A robot's vacuum gripper needs the part that seals on dry, smooth panels and holds them at -60 kPa against a 216 N straight pull, without sucking in 0.8 mm steel sheet, and that takes up 4 mm of uneven height. It mounts on a fixed round plate; measured from the plate's axis and front face, the flange is 55 mm across and 3 mm thick with R1 edges, a 49 mm step rises 6 mm behind it, an 8 mm air hole lies in the centre, and three evenly spaced blind holes, 4.5 mm wide and 4 mm deep, lie on a 26 mm circle to stop rotation. The joint must be airtight and changeable by hand, within 100 mm diameter when pressed flat and 20 mm height, in sun, ozone and alkaline washing without oil, for 20,000 pieces a year.

Holding 216 N sets the diameter. An 85 mm lip gives 340 N ideal at -60 kPa, and about 63.5 per cent of that, 216 N, is expected in practice, to be tested. The lip tapers to 0.6 mm so that its edge follows the panel.

Two staggered rings of four cleats, 1.5 mm high, support thin sheet and keep air paths open. They leave 6 mm of travel.

The rubber grips the plate without fasteners. A 54 × 2.5 mm groove squeezes the 55 × 3 mm flange, and a 5 mm thick rim overlaps it by 3 mm a side. The 49 mm mouth stretches 12 per cent to pass the flange. Three 3.5 mm pegs with 4 mm heads enter the blind holes.

EPDM stands ozone and washing, and 70 Shore A keeps the rim stiff. Compression moulding suits the undercut socket, because the warm rubber can be peeled off a loose core. The mould parts at the back of the lip edge, which keeps flash off the sealing cone.

The model, in build123d:

```python
"""Cup, lip down: its sealing edge is on z = 0, and the plate's front face rests at z = 10.5, its back upwards."""

from build123d import *

LIP_D = 85
LIP_EDGE = 0.6
FACE_D = 48  # the flat floor of the working side
FACE_Z = 7.5
SHOULDER_Z = 9  # where the lip's back runs into the collar
SHOULDER_R = 3
PLATE_D = 55  # its flange, with edges of R1: the rim overlaps it by 3 a side
PLATE_T = 3
PLATE_GRIP = 0.5  # the seal: 17 % of the groove's wall and of the web
HEIGHT = 18
COLLAR_D = 60
MOUTH_D = 49  # takes the step on the plate's back, and stretches 12 % over its flange
WEB = 3
GROOVE_H = PLATE_T - PLATE_GRIP
GROOVE_D = PLATE_D - 2 * PLATE_GRIP  # the groove under the retaining rim
GROOVE_R = 0.8  # keeps the rim from tearing at its root
PORT_D = 10
PORT_R = 0.5  # its edge in the socket
SOCKET_Z = FACE_Z + WEB
RIM_Z = SOCKET_Z + GROOVE_H
PEGS = 3
PEG_CIRCLE_D = 26
PEG_ANGLE = 72
PEG_H = 3.5
PEG_FOOT_D = 3.4
PEG_FOOT_H = 1.5
PEG_WAIST_D = 3
PEG_WAIST_H = 1.9
PEG_HEAD_D = 4
PEG_HEAD_H = 0.8
PEG_R = 0.5
CLEATS = 4  # in each ring
CLEAT_W = 4
CLEAT_H = 1.5  # the lip flattens by 6 before the cleats bear
CLEAT_R = 0.3
CLEAT_ANGLE = 23  # bearing of the outer cleats from the x axis
OUTER_CLEAT_D = 36
OUTER_CLEAT_ARC = 65  # between the centres of its round ends
INNER_CLEAT_D = 20.5
INNER_CLEAT_ARC = 50
CLEAT_STAGGER = 180 / CLEATS


def corners(sketch, *places):
    """The corners of a half section that lie at these (radius, height)."""
    return [sketch.vertices().sort_by_distance(place)[0] for place in places]


def make_peg():
    with BuildPart() as peg:
        with BuildSketch(Plane.XZ) as section:
            foot = (PEG_FOOT_D / 2, PEG_FOOT_H)
            waist = (PEG_WAIST_D / 2, PEG_WAIST_H)
            head = (PEG_HEAD_D / 2, PEG_H - PEG_HEAD_H)
            crown = (PEG_HEAD_D / 2, PEG_H)
            Polygon((0, 0), (PEG_FOOT_D / 2, 0), foot, waist, head, crown, (0, PEG_H), align=None)
            fillet(corners(section, waist, head, crown), PEG_R)
        revolve(axis=Axis.Z)
    return peg.part


peg = make_peg()
with BuildPart() as cup:
    # Lip, web, collar and retaining rim
    with BuildSketch(Plane.XZ) as section:
        shoulder = (COLLAR_D / 2, SHOULDER_Z)
        groove_top = (GROOVE_D / 2, RIM_Z)
        groove_bottom = (GROOVE_D / 2, SOCKET_Z)
        Polygon(
            (0, FACE_Z),
            (FACE_D / 2, FACE_Z),
            (LIP_D / 2, 0),
            (LIP_D / 2, LIP_EDGE),
            shoulder,
            (COLLAR_D / 2, HEIGHT),
            (MOUTH_D / 2, HEIGHT),
            (MOUTH_D / 2, RIM_Z),
            groove_top,
            groove_bottom,
            (0, SOCKET_Z),
            align=None,
        )
        fillet(corners(section, shoulder), SHOULDER_R)
        fillet(corners(section, groove_top, groove_bottom), GROOVE_R)
    revolve(axis=Axis.Z)

    # Air port
    with Locations((0, 0, SOCKET_Z)):
        Hole(PORT_D / 2, depth=WEB)
    fillet(cup.edges(Select.LAST).filter_by(GeomType.CIRCLE).sort_by(Axis.Z)[-1], PORT_R)

    # Cleats
    with BuildSketch(Plane.XY.offset(FACE_Z)):
        for circle_d, arc, angle in (
            (OUTER_CLEAT_D, OUTER_CLEAT_ARC, CLEAT_ANGLE),
            (INNER_CLEAT_D, INNER_CLEAT_ARC, CLEAT_ANGLE + CLEAT_STAGGER),
        ):
            with BuildLine(mode=Mode.PRIVATE) as path:
                CenterArc((0, 0), circle_d / 2, -arc / 2, arc)
            with PolarLocations(0, CLEATS, start_angle=angle):
                SlotArc(path.edge(), CLEAT_W)
    extrude(amount=CLEAT_H, dir=(0, 0, -1))
    fillet(cup.edges(Select.LAST).group_by(Axis.Z)[0], CLEAT_R)

    # Pegs
    with Locations((0, 0, SOCKET_Z)):
        with PolarLocations(PEG_CIRCLE_D / 2, PEGS, start_angle=PEG_ANGLE):
            add(peg)
    fillet(cup.edges(Select.LAST).filter_by(GeomType.CIRCLE).group_by(Axis.Z)[0], PEG_R)

result = cup.part
```
